- Removable lid under a servo's electronics; it also takes heat from the power stage.
- Datum: joint face, z = 0, body centre. The housing above is 100 × 51 mm with corner radius 4.5, and has M3 threads 11 mm deep on 92 × 43.
- The housing has a recess of 95.1 × 46.1 mm, corner radius 18, 1.5 deep. A round land of radius 2.5 at (−48.5, 0) interrupts it.
- An O-ring 78 × 2 seals the joint.
- The circuit board is 90 × 41 with corner radius 15.5, centred on the body. Its underside is at z = −7.1; plugs hang to −9.1 and its four screw heads, near the long edges, to −9.6.
- A soft thermal pad, 28 × 9 × 1.5, touches the board at (−5, 1) and wants about 20% squeeze.
- Nothing may reach below z = −12.5.
- Opened at each board repair; dust and splashes. 600 a year.

The lid has to seal, conduct heat and go back the right way round after a repair. Milled 6061-T6, anodised, does this without a casting die, which 600 a year would not repay.

The pocket leaves a floor of 1.5 mm with its face at z = −10, so the plugs clear it by 0.9 mm and the board's screw heads by 0.4 mm. A plinth rises 1.7 mm from the floor to −8.3. That leaves 1.2 mm for the 1.5 mm pad, a squeeze of 20%.

A spigot 1.2 mm high centres the lid in the recess. Its one gap, 8 mm wide, matches the land, so the lid won't seat when turned round. Outside the spigot runs a groove 1.6 mm deep, which squeezes the 2 mm cord by 0.4 mm. The groove passes inside the corner screws and is open to the side between them.

Corner notches 2 mm deep take most of each screw head; the heads stand 1 mm proud.

The part in build123d (millimetres):

```python
"""Bottom cover. Origin in the joint face.

COVER_BOTTOM, BOARD_TOP, BOARD_Z and PLINTH_TOP count from the housing's upper face, MIDDLE_H above the origin.
"""

from build123d import *

LENGTH, WIDTH, CORNER_R = 100, 51, 4.5
MIDDLE_H = 44
COVER_H = 11.5
EDGE_BREAK = 0.4
LEAD_IN = 0.3
NOTCH = 7
NOTCH_R = 3.5
COVER_NOTCH = 2
SCREW_PITCH = (92, 43)
SCREW_HOLE = 3.4
SLOT_H, SLOT_LENGTH = 1.6, (81, 30.5)  # where the O-ring grooves open through side and end
LIP = (95, 46, 18)
RING_GROOVE_W = 2.6
COVER_POCKET = (92, 43, 16.5)
COVER_FLOOR = 1.5
SPIGOT_H = 1.2
COVER_KEY = (-48.5, 0, 2.5)
COVER_KEY_GAP = 8
POST_H = 5.5
COVER_BOTTOM = -MIDDLE_H - COVER_H
BOARD_T = 1.6
BOARD_TOP = -MIDDLE_H - POST_H
BOARD_Z = BOARD_TOP - BOARD_T
PAD_PLACE, PAD, PAD_T, PAD_SQUEEZE = (-5, 1), (28, 9, 2), 1.5, 0.3  # under the board's power stage
PLINTH_TOP = BOARD_Z - PAD_T + PAD_SQUEEZE
UP = (Align.CENTER, Align.CENTER, Align.MIN)
DOWN = (Align.CENTER, Align.CENTER, Align.MAX)


def level(z):
    return Plane.XY.offset(z)


def grown(size, by):
    return size[0] + 2 * by, size[1] + 2 * by, size[2] + by


def corner_notches():
    with BuildSketch() as notches:
        with GridLocations(LENGTH, WIDTH, 2, 2):
            RectangleRounded(2 * NOTCH, 2 * NOTCH, NOTCH_R)
    return notches.sketch


def ring_groove(overshoot=8):
    """An O-ring's groove: it passes inside the corner posts and is open between them."""
    with BuildSketch() as plan:
        RectangleRounded(*grown(LIP, RING_GROOVE_W))
        Rectangle(SLOT_LENGTH[0], WIDTH + 2 * overshoot)
        Rectangle(LENGTH + 2 * overshoot, SLOT_LENGTH[1])
        RectangleRounded(*LIP, mode=Mode.SUBTRACT)
    return plan.sketch


with BuildPart() as cover:
    with BuildSketch():
        RectangleRounded(LENGTH, WIDTH, CORNER_R)
    extrude(amount=-COVER_H)
    with BuildSketch(level(-COVER_H)):
        add(corner_notches())
    extrude(amount=COVER_NOTCH, mode=Mode.SUBTRACT)
    chamfer(cover.faces().sort_by(Axis.Z)[0].edges(), EDGE_BREAK)
    extrude(ring_groove(), amount=SLOT_H, dir=(0, 0, -1), mode=Mode.SUBTRACT)
    with GridLocations(*SCREW_PITCH, 2, 2):
        Cylinder(SCREW_HOLE / 2, COVER_H, align=DOWN, mode=Mode.SUBTRACT)
    # spigot with its gap, pocket and the plinth for the thermal pad
    with BuildSketch():
        RectangleRounded(*LIP)
    extrude(amount=SPIGOT_H)
    chamfer(cover.faces().sort_by(Axis.Z)[-1].edges(), LEAD_IN)
    with Locations(COVER_KEY[:2]):
        Box(COVER_KEY_GAP, COVER_KEY_GAP, SPIGOT_H, align=UP, mode=Mode.SUBTRACT)
    with BuildSketch(level(COVER_FLOOR - COVER_H)):
        RectangleRounded(*COVER_POCKET)
    extrude(amount=COVER_H, mode=Mode.SUBTRACT)
    with BuildSketch(level(COVER_FLOOR - COVER_H)):
        with Locations(PAD_PLACE):
            RectangleRounded(*PAD)
    extrude(amount=PLINTH_TOP - COVER_BOTTOM - COVER_FLOOR)

result = cover.part
```
